Upper half of a heated toilet seat: the surface people sit on, and the half that carries the hinge.

Datum: bowl's rim, middle of its back edge; y negative forwards, mm.
- Lower half: meets this one at z 8 in a watertight joint. Its ribs support the skin's underside at z 23.
- Heater foil, 1 mm thick, against that underside, with 3.4 mm holes at (±35,−567), (±148,−380) and (±100,−215). Sensor foil likewise, holes at (143,−272) and (153,−272). Both must stay put for life.
- Damper shafts: 14 mm, axis y −113, z 41, ending at x ±174.5. The right one drives the seat by flats 9 mm apart; the left one has the same flats, but turns freely. A lead enters through each hollow shaft, threaded from outside; 14 mm plugs close the holes.
- Closed lid: inside 373 mm wide, reaching y −606. Housing front: y −179 between x ±153, and y −94 outside that. The lid's hinge eyes, on the same shafts, reach x ±165.8.
- Sitter: 1,200 N. Fingers must find the front edge.
- 30,000 a year.

Polypropylene with a V0 grade suits a skin that touches both cleaners and a mains heater. It also welds to a lower shell of the same plastic. The shell is injection moulded with 3 mm walls, and its top is at z 26. The mould carries the rim to z 7, 1 mm beyond its finished height, as stock that a hot-plate weld melts away. Moulded at z 8, it could not be pressed into the weld, since the lower half's ribs would already touch the skin. The lower half's rim melts too, so its designer is asked for 1 mm of stock as well. The model shows the finished rim; with `assembled` set to False, it gives the part as moulded.

The ring surrounds a 220 × 300 mm opening. Its upper edges are rounded, 14 mm inside and 8 mm outside, since the thighs press on the inner one.

Eight 2.4 mm pins pass through the foils' holes and are melted into 5.2 mm heads. These hold the foils even if their adhesive ages. The model shows the finished heads; the mould gets straight pins that reach down to z 18.

Two hollow arms rise to the hinge. The right bearing has flats 9.2 mm apart; the left one is round, with 0.3 mm of play on diameter. Outside each, a 14.3 mm bore gives access for threading the lead and then takes the plug. Slides from both sides form these holes. A recess 70 mm wide under the front edge takes the fingers.

Neither bearing is sealed. In the round left one, the shaft's flats leave two gaps up to 2.65 mm high, through which splashes can reach the hollow with the mains heater. The designers of the heater, the sensor and their leads are therefore asked to encapsulate everything electric in that hollow, lead joints included, to IPX7. The foils' edges are to be sealed too, within their 1 mm thickness and round their 3.4 mm holes, so that the pins and heads still fit.

The model, in CadQuery:

```python
"""Seat top. Its pins are heat-staked over the two foils"""

from math import acos, cos, radians, sin, tan
import cadquery as cq

SIDES = (-1, 1)
DRAFT = 1
HALF, FRONT, CORNER, NOSE = 190, 610, 115, 430
FLANK, FLANK_TURN = 2500, 4.5
TOP = 58
SHOULDER = -94
HUMP = -179
GAP = 5
SEAT_WALL = 3
WELD_STOCK = 1  # melts away on the hot plate
PLUG_D = 14.3
HINGE_Y, HINGE_Z, KNUCKLE = -113, 41, 10
SHAFT_D, SHAFT_FLATS, SHAFT_L = 14, 9, 22  # the left shaft is keyed in the lid, the right one in the seat
ARM_X, ARM_TOE = (166, 183), -218
DAMPER_X = 152.5
SEAT_Z, SEAT_TOP, SEAT_BACK, SEAT_INSET = GAP + SEAT_WALL, 26, HUMP - 4, 6
OPENING_W, OPENING_L, OPENING_R, OPENING_Y = 220, 300, 90, -380
FOIL = 1
FOIL_PINS = [(s * x, y) for x, y in ((35, -567), (148, -380), (100, -215)) for s in SIDES]
FOIL_Z = SEAT_TOP - SEAT_WALL - FOIL
SENSOR_PINS = [(143, -272), (153, -272)]


def outline(z, back, r, inset=0):
    """The D-shaped plan of the seat: straight sides, flanks, corners and nose, with the back corners rounded."""
    half, front, corner, nose, flank = (v - inset for v in (HALF, FRONT, CORNER, NOSE, FLANK))
    a = radians(FLANK_TURN)
    b = acos((half - flank * (1 - cos(a)) - corner * cos(a)) / (nose - corner))
    m = (a + b) / 2
    tip_x, tip_y = nose * cos(b), nose * (1 - sin(b)) - front
    bend_x, bend_y = tip_x + corner * (cos(a) - cos(b)), tip_y + corner * (sin(b) - sin(a))
    side = bend_y + flank * sin(a)
    # points halfway along the flank, the corner and the back corner
    flank_x, flank_y = half - flank * (1 - cos(a / 2)), side - flank * sin(a / 2)
    corner_x, corner_y = tip_x + corner * (cos(m) - cos(b)), tip_y + corner * (sin(b) - sin(m))
    k = r * (1 - cos(radians(45)))
    return (
        cq.Workplane("XY", origin=(0, 0, z))
        .moveTo(half, back - r)
        .lineTo(half, side)
        .threePointArc((flank_x, flank_y), (bend_x, bend_y))
        .threePointArc((corner_x, corner_y), (tip_x, tip_y))
        .threePointArc((0, -front), (-tip_x, tip_y))
        .threePointArc((-corner_x, corner_y), (-bend_x, bend_y))
        .threePointArc((-flank_x, flank_y), (-half, side))
        .lineTo(-half, back - r)
        .threePointArc((k - half, back - k), (r - half, back))
        .lineTo(half - r, back)
        .threePointArc((half - k, back - k), (half, back - r))
        .close()
        .val()
    )


def opening(z, inset=0):
    """An oval of four arcs."""
    a, b, r = OPENING_L / 2 + inset, OPENING_W / 2 + inset, OPENING_R + inset
    flank = (a * a + b * b - 2 * a * r) / (b - r) / 2
    x, y = r * (flank - b) / (flank - r), (a - r) * flank / (flank - r)
    return (
        cq.Workplane("XY", origin=(0, OPENING_Y, z))
        .moveTo(x, y)
        .threePointArc((b, 0), (x, -y))
        .threePointArc((0, -a), (-x, -y))
        .threePointArc((-b, 0), (-x, y))
        .threePointArc((0, a), (x, y))
        .close()
        .val()
    )


def pair(x0, x1, y0, y1, inset=0):
    """The same rectangle on both sides."""
    places = [(s * (x0 + x1) / 2, (y0 + y1) / 2) for s in SIDES]
    return cq.Sketch().push(places).rect(abs(x1 - x0) - 2 * inset, abs(y1 - y0) - 2 * inset).reset()


def drafted(plan, z0, z1, taper=DRAFT):
    """A plan drawn from z0 to z1, narrowing by the draft on the way."""
    return cq.Workplane("XY", origin=(0, 0, z0)).placeSketch(plan).extrude(z1 - z0, taper=taper)


def pegs(d, places, z0, z1, taper=0):
    return drafted(cq.Sketch().push(places).circle(d / 2).reset(), z0, z1, taper)


def seat_ring(inset=0):
    top = SEAT_TOP - inset
    lean = (top - SEAT_Z) * tan(radians(DRAFT))
    levels = ((SEAT_Z, inset), (top, inset + lean))
    plate = cq.Solid.makeLoft([outline(z, SEAT_BACK - i, max(11 - i, 2), SEAT_INSET + i) for z, i in levels], True)
    hole = cq.Solid.makeLoft([opening(z, i) for z, i in levels], True)
    ring = cq.Workplane(obj=plate).faces(">Z").edges().fillet(8 - inset).cut(cq.Workplane(obj=hole))
    lip = ring.faces(">Z").val().innerWires()[0]
    return ring.newObject(lip.Edges()).fillet(14 - inset)


def grip(grow=0):
    """A recess for the fingers under the seat's front edge"""
    return (
        cq.Sketch()
        .push([(0, -FRONT)])
        .rect(70 + 2 * grow, 32 + 2 * grow)
        .reset()
        .vertices()
        .fillet(8 + grow)
        .reset()
    )


def seat_arms(inset=0):
    """The two hollow arms that rise from the ring to the knuckles."""
    slope, r = radians(17.5), KNUCKLE - inset
    top = lambda y: HINGE_Z + r / cos(slope) - (HINGE_Y - y) * tan(slope)
    side = [
        (HINGE_Y + r + 0.6, SEAT_Z),
        (HINGE_Y + r - 0.2, top(HINGE_Y + r)),
        (ARM_TOE, top(ARM_TOE)),
        (ARM_TOE, SEAT_Z),
    ]
    return (
        cq.Workplane("YZ")
        .polyline(side)
        .close()
        .extrude(HALF, both=True)
        .edges(">Z")
        .fillet(r)
        .intersect(drafted(pair(*ARM_X, SHOULDER, ARM_TOE - 4, inset), SEAT_Z, TOP))
    )


def seat_hole(s):
    """The free bearing or the keyed one; a lead is threaded through each from the side, where a plug closes the knuckle."""
    keyed = s > 0  # two flats where the piece drives its damper, round where it runs free
    start, end = ARM_X[0] - 1, DAMPER_X + SHAFT_L
    shaft = (
        cq.Workplane("YZ", origin=(s * start, HINGE_Y, HINGE_Z))
        .circle(SHAFT_D / 2 + (0.1 if keyed else 0.15))
        .extrude(s * (end - start))
    )
    if keyed:
        flats = (
            cq.Workplane("YZ", origin=(s * start, HINGE_Y, HINGE_Z))
            .rect(2 * SHAFT_D, SHAFT_FLATS + 0.2)
            .extrude(s * (end - start))
        )
        shaft = shaft.intersect(flats)
    plug = cq.Workplane("YZ", origin=(s * end, HINGE_Y, HINGE_Z)).circle(PLUG_D / 2).extrude(s * (HALF - end))
    return shaft.union(plug)


assembled = True  # False gives the part as moulded, with straight pins and the rim's stock for the weld
if not assembled:
    SEAT_Z -= WELD_STOCK

pins = FOIL_PINS + SENSOR_PINS
hollow = (
    seat_arms(SEAT_WALL)
    .union(seat_ring(SEAT_WALL))
    .cut(drafted(grip(SEAT_WALL + 0.3), SEAT_TOP, SEAT_Z))
    # bearings
    .cut(drafted(pair(ARM_X[0], DAMPER_X + SHAFT_L + 0.2, HINGE_Y - 10.5, SHOULDER), TOP, HINGE_Z - 9.5))
)
shell = (
    seat_arms()
    .union(seat_ring())
    .cut(hollow)
    .cut(drafted(grip(), SEAT_Z, FOIL_Z, 3))
    .union(pegs(2.4, pins, SEAT_TOP - 1, FOIL_Z - (0.5 if assembled else 4), 0.5))
)
if assembled:
    shell = shell.union(pegs(5.2, pins, FOIL_Z, FOIL_Z - 0.8))
for s in SIDES:
    shell = shell.cut(seat_hole(s))

result = shell
```
